Design the striking piston of an air hammer for rock drilling. It hits the drill steel's end and, on its way back, turns the steel.

Heights are from the struck face, upward.

- Stroke 50 mm, with room for 60. On a blank blow it overruns 22 mm downward.
- Cylinder bore 90 mm; exhaust windows from 189 to 215.
- Floor under the head at 129, which the head may just reach on overrun.
- Stem guide: 40 mm bore, from 97 to 127.
- Drive socket: hexagon 36.1 mm across flats, from -24 to 68; wider above.
- Rifle nut: 36 mm outside, 35 long, pressed into the top. Its 24 mm bar reaches down to 165.
- Flushing tube, 8 mm, through the middle.
- Air at 7 bar with oil mist; 20 N m; about 1,800 blows a minute.
- 40 a year.

It needs a hard skin for sliding and striking, over a core that won't crack. That means 16MnCr5, turned from bar, with its hexagon milled, then case hardened and ground.

The stem is 151 mm long: 129 to the floor plus 22 of overrun. The head is 50 mm long, against windows of 26, so the air above and below never meets through them. It runs with 0.06 mm of play on an oil film, helped by a groove, and has no ring to break.

The hexagon is 92 mm long. On overrun the round stem then stops 2 mm above the socket, and at the top of the stroke 18 mm is still in the socket. The lowest 4 mm of that is chamfered, so 14 mm drives. The flats pass the stem guide's upper end at 35 mm of lift, 3 mm before the exhaust opens, so little air is lost.

A 25 mm bore, 100 deep, takes the rifle bar at full lift. It ends above the flats, where the stem is still round. Below it a 9 mm hole clears the flushing tube.

The model, in build123d:

```python
"""Piston."""

import math
from functools import cache
from build123d import *

def tan(degrees):
    return math.tan(math.radians(degrees))


BORE_D = 90
PISTON_HEAD_L, STEM_D, STEM_L, STEM_HEX, STEM_HEX_L, RUN_PLAY = 50, 40, 151, 36, 92, 0.06
OIL_GROOVE_D, OIL_GROOVE_W, OIL_GROOVE_AT = 87, 3, 23
RIFLE_NUT_D = 36
RIFLE_NUT_L = 35
RIFLE_WAY_D = 25
RIFLE_WAY_L = 100
FLUSH_WAY = 9


def outline(corners, plane=Plane.XY):
    """A sketch through (x, y) or (x, y, radius) corners."""
    with BuildSketch(plane) as sketch:
        points = [c[:2] for c in corners]
        turn = sum(a[0] * b[1] - a[1] * b[0] for a, b in zip(points, points[1:] + points[:1]))
        Polygon(*(points if turn > 0 else points[::-1]), align=None)
        for corner in corners:
            if len(corner) == 3:
                fillet(sketch.vertices().sort_by_distance(corner[:2])[0], corner[2])
    return sketch.sketch


def turned(profile, mode=Mode.ADD):
    """Revolves (radius, z) points about z."""
    revolve(outline(profile, Plane.XZ), Axis.Z, mode=mode)


def face_groove(diameters, z, depth):
    turned([(diameters[0] / 2, z), (diameters[1] / 2, z), (diameters[1] / 2, z + depth), (diameters[0] / 2, z + depth)], Mode.SUBTRACT)


PISTON_L = STEM_L + PISTON_HEAD_L
PISTON_PROFILE = [(FLUSH_WAY / 2, 0), (STEM_HEX / 2 - 1, 0), (STEM_D / 2 - RUN_PLAY / 2, 4), (STEM_D / 2 - RUN_PLAY / 2, STEM_L - 2), (STEM_D / 2 + 2, STEM_L), (BORE_D / 2 - 1, STEM_L), (BORE_D / 2 - RUN_PLAY / 2, STEM_L + 1),
                  (BORE_D / 2 - RUN_PLAY / 2, PISTON_L - 1), (BORE_D / 2 - 1, PISTON_L), (RIFLE_NUT_D / 2, PISTON_L), (RIFLE_NUT_D / 2, PISTON_L - RIFLE_NUT_L),
                  (RIFLE_WAY_D / 2, PISTON_L - RIFLE_NUT_L), (RIFLE_WAY_D / 2, PISTON_L - RIFLE_WAY_L), (FLUSH_WAY / 2, PISTON_L - RIFLE_WAY_L - (RIFLE_WAY_D - FLUSH_WAY) / 2 / tan(59))]


@cache
def make_piston():
    with BuildPart() as part:
        turned(PISTON_PROFILE)
        face_groove((OIL_GROOVE_D, BORE_D), STEM_L + OIL_GROOVE_AT, OIL_GROOVE_W)  # the head runs in its bore on a film of oil, without a ring
        with BuildSketch():
            Circle(STEM_D)
            RegularPolygon(STEM_HEX / 2 - 0.1, 6, major_radius=False, mode=Mode.SUBTRACT)
        extrude(amount=STEM_HEX_L, mode=Mode.SUBTRACT)
    return part.part


result = make_piston()
```
